- This part ends the swing of a welding robot if its control fails. The stretched, loaded arm then brings about 665 J.
- Datum: swing axis, and the base's foot face.
- It sits on two machined pads at height 156 mm, between 226 and 257 mm from the axis and from 26 to 90 mm either side of the centre line. Each pad has two M10 threads, 243 mm from the axis, at 40 and 76 mm from that line.
- What hits it, from either side: a cast dog between radii 154 and 183 mm, which hangs down to height 160 mm, in a 5 mm polyurethane cup. The dog bears about 100 kN.
- Room: the turret turns above height 180 mm, its rubber drain plugs above 178.5 mm, and a drum fills radius 148 mm.
- It may be spent by one overrun, but must be easy to renew. 4,000 a year.

A stiff stop would load the castings with a shock that nobody can predict. This one is a fuse: a finger that bends at a known force.

Ductile S355, 20 mm thick, is laser cut to a T. The finger widens from 10 mm at its tip to 28 mm at the root, so that yielding spreads along it. Once it bends, the dog's outer edge presses 45 mm from the root. Plate of this thickness yields at 345 MPa or more, so the root yields at 20 × 28² / 4 × 345 / 45 = 30 kN at least. Even at the grade's greatest tensile strength, 630 MPa, the finger presses with only 55 kN, a little over half of what the dog bears. At 30 kN, stopping 665 J takes about 22 mm, still to be tested.

The tip ends at 152 mm, clear of the drum. The top lies at 176 mm, 4 mm under the turret and 2.5 mm under its drain plugs. Counterbores 10.5 mm deep sink the four M10 heads, and those screws are all that must come out to renew it.

The model, in OpenSCAD:

```openscad
// Swing stop. The z axis is the swing axis; z = 0 is the stop's underside, 156 above the base's foot face.

$fn = 96;

eps = 0.01;

CLEAR = 11;  // M10
SINK = [18, 10.5];  // counterbores for cap screws: diameter, depth

STOP_T = 20;
STOP_BACK = -259;
STOP_ROOT = -228;
STOP_HALF = 90;
STOP_SIDE = [  // x, y, corner radius
    [-152, 5, 2],
    [-183, 7.3, 30],
    [STOP_ROOT, 14, 8],
    [STOP_ROOT, STOP_HALF, 6],
    [STOP_BACK, STOP_HALF, 6]
];
STOP_SCREWS = [for (y = [-76, -40, 40, 76]) [-243, y]];

function xy(c) = [c[0], c[1]];
function unit(v) = v / norm(v);

// The arc that rounds corner b between its neighbours a and c.
function corner_arc(a, b, c) =
    let (
        into = unit(xy(b) - xy(a)),
        out = unit(xy(c) - xy(b)),
        turn = atan2(into[0] * out[1] - into[1] * out[0], into * out),
        radius = b[2],
        start = xy(b) - into * radius * tan(abs(turn) / 2),
        inward = sign(turn) * [-into[1], into[0]],
        steps = max(2, ceil($fn * abs(turn) / 360))
    )
    [for (i = [0 : steps])
        let (t = abs(turn) * i / steps)
        start + radius * (sin(t) * into + (1 - cos(t)) * inward)];

// Straight lines and corner radii.
module outline(corners) {
    n = len(corners);
    polygon([
        for (k = [0 : n - 1])
            each corner_arc(corners[(k + n - 1) % n], corners[k], corners[(k + 1) % n])
    ]);
}

module swing_stop_blank() {
    other_side = [
        for (k = [len(STOP_SIDE) - 1 : -1 : 0])
            [STOP_SIDE[k][0], -STOP_SIDE[k][1], STOP_SIDE[k][2]]
    ];
    linear_extrude(STOP_T)
        outline(concat(STOP_SIDE, other_side));
}

module screw_hole() {
    translate([0, 0, -eps])
        cylinder(d = CLEAR, h = STOP_T + 2 * eps);
    translate([0, 0, STOP_T - SINK[1]])
        cylinder(d = SINK[0], h = SINK[1] + eps);
}

difference() {
    swing_stop_blank();
    for (spot = STOP_SCREWS)
        translate(spot)
            screw_hole();
}
```
